A tracked vehicle's power electronics live in a sealed steel box. Design its floor and two sides as one piece, 100 a year.

The finished box is 360 x 360 and 170 high below its rim. Front and rear walls, 5 mm thick each, are separate, and so is the flat rim welded round the top. All seams are welded tight for IP54.

Inside, a 310 mm square aluminium plate, 8 thick, lies flat on the floor and sheds the electronics' heat through it. Plate and gear weigh about 5 kg. Below, four rubber mounts carry the box with M8 studs on a 280 mm square, centred. The studs go up through floor and plate. On each stud a bonded sealing washer, 14 across and 1 thick, sits between mount and floor and shuts the hole.

With both end walls separate, the rest unrolls into one rectangle with two folds. A U has no corner seams of its own, so the only welds are the runs to the ends and rim. It is laser-cut from 1.5 mm S235 and folded at an inside radius of 2.

The length is 350, so that the two 5 mm walls bring the box to 360. Inside it is 357 wide, which leaves the 310 plate clear of the bends and flat on the floor, as the heat path needs.

Thin sheet will do here. The plate spreads the gear's weight, and the studs clamp plate and floor together at the mounts, so the sheet isn't asked to span anything. Four 9 mm holes on the 280 square pass the studs. The shell is painted after the box is welded.

The model, in FreeCAD:

```python
"""Box shell."""

import math

import FreeCAD as App
import Part
from FreeCAD import Vector

ENDS = (-1, 1)
CLEAR = {3: 3.4, 4: 4.5, 5: 5.5, 6: 6.6, 8: 9, 10: 11, 12: 13.5}  # clearance holes by screw size
BOX = 360
BOX_H = 170
BOX_T = 1.5
BOX_R = 2
GLAND_WALL_T = 5
SHELL_L = BOX - 2 * GLAND_WALL_T
MOUNT_AT = 140
MOUNTS = [(x * MOUNT_AT, y * MOUNT_AT) for y in ENDS for x in ENDS]


def channel_section(width, height, thickness, radius):
    """A folded U, by its outside sizes, standing on z = 0."""
    out, inside = width / 2, width / 2 - thickness
    bend = radius + thickness
    centre = out - bend

    def line(x1, z1, x2, z2):
        return Part.LineSegment(Vector(x1, 0, z1), Vector(x2, 0, z2)).toShape()

    def corner(side, r):
        d = r * math.sqrt(0.5)
        return Part.Arc(Vector(side * (centre + r), 0, bend),
                        Vector(side * (centre + d), 0, bend - d),
                        Vector(side * centre, 0, bend - r)).toShape()

    return Part.Face(Part.Wire([
        line(-out, height, -out, bend),
        corner(-1, bend),
        line(-centre, 0, centre, 0),
        corner(1, bend),
        line(out, bend, out, height),
        line(out, height, inside, height),
        line(inside, height, inside, bend),
        corner(1, radius),
        line(centre, thickness, -centre, thickness),
        corner(-1, radius),
        line(-inside, bend, -inside, height),
        line(-inside, height, -out, height),
    ]))


section = channel_section(BOX, BOX_H, BOX_T, BOX_R)
shell = section.translated(Vector(0, -SHELL_L / 2, 0)).extrude(Vector(0, SHELL_L, 0))
holes = [Part.makeCylinder(CLEAR[8] / 2, BOX_T + 2, Vector(x, y, -1)) for x, y in MOUNTS]
shell = shell.cut(holes)

result = shell
Part.show(result)
```
